When a ball guide carriage is slid off its rail, something must keep the two upper rows of 6.35 mm balls from dropping out; 60,000 are needed a year. Measured from the rail's middle plane and its top face, the ball centres lie 16.5 mm out at the height of that face, the edge of the carriage's own groove is 17.6 mm out and 3.2 mm below it, and the carriage's ceiling is 4 mm above it. The end caps stand 100 mm apart, each with a slot 16.2 mm wide, 1.7 mm high and 2.9 mm deep, centred 3.05 mm above the rail's top, and everything runs in grease from -15 to 80 °C.

One tray holds both rows, since they lie on either side of the same space. I mould it in acetal, with its flat top as the parting face.

A cradle of 3.35 mm radius follows each row with 0.175 mm of clearance, so the balls do not rub on it under load. Its lip stops 0.4 mm above the rail. From there to the edge of the carriage's groove is 4.4 mm across and 3.6 mm down, an opening of 5.7 mm, too small for the ball.

The tray is 99.2 mm long. Warmed from 20 to 80 °C, acetal outgrows steel by about 0.6 mm over that length, which the 0.8 mm of end play takes up. A tab 16 mm wide, 1.5 mm thick and 2.5 mm long at each end carries it in the caps. The middle is hollowed out underneath, down to a 1.5 mm plate.

The model, in CadQuery:

```python
"""Upper retainer. z runs up from the rail's underside, so the rail's top face is at z = 29; y runs along the rail."""

from math import cos, radians, sin, tan
import cadquery as cq

ROW_X, ROW_MID_Z, ROW_SPAN = 16.5, 24.25, 9.5
BODY_L = 100
CEILING_Z = 33
WALL = 2
POCKET_R = 1
DRAFT = 0.6
CRADLE_R, LIP_X, LIP_RISE, BACK_GAP = 3.35, 12.5, 0.4, 0.2
END_PLAY = 0.8  # acetal grows 0.6 more than the body at 80 C
TRAY_W, TRAY_T, TAB_W, TAB_L = 30, 1.5, 16, 2.5
TRAY_Z = CEILING_Z - BACK_GAP
RETAINER_L = BODY_L - END_PLAY
TAB_END_L = RETAINER_L + 2 * TAB_L


def row_point(side, level, distance=0, angle=0):
    """(x, z) at a distance from a loaded row's centre line, away from the rail's head."""
    return (side * (ROW_X + distance * cos(radians(angle))),
            ROW_MID_Z + level * (ROW_SPAN / 2 + distance * sin(radians(angle))))


def mirrored(half):
    """A whole outline from its right half."""
    return half + [(-x, z) for x, z in reversed(half)]


lip_z, plate_z = ROW_MID_Z + ROW_SPAN / 2 + LIP_RISE, TRAY_Z - TRAY_T
tray_h = TRAY_Z - lip_z
inset = 2 * tray_h * tan(radians(DRAFT))

hollow = (
    cq.Workplane("XZ")
    .polyline(mirrored([(LIP_X, lip_z), (LIP_X - WALL / 2, plate_z)]))
    .close()
    .extrude(BODY_L, both=True)
    .edges("|Y and >Z")
    .fillet(POCKET_R)
)
cradles = (
    cq.Workplane("XZ")
    .pushPoints([row_point(1, 1), row_point(-1, 1)])
    .circle(CRADLE_R)
    .extrude(BODY_L, both=True)
)
tabs = cq.Workplane("XY", origin=(0, 0, plate_z)).box(
    TAB_W, TAB_END_L, TRAY_T, centered=(True, True, False)
)

tray = (
    cq.Workplane("XY", origin=(0, 0, lip_z))
    .rect(TRAY_W - inset, RETAINER_L - inset)
    .workplane(offset=tray_h)
    .rect(TRAY_W, RETAINER_L)
    .loft(ruled=True)
    .cut(hollow)
    .cut(cradles)
    .union(tabs)
)

result = tray
```
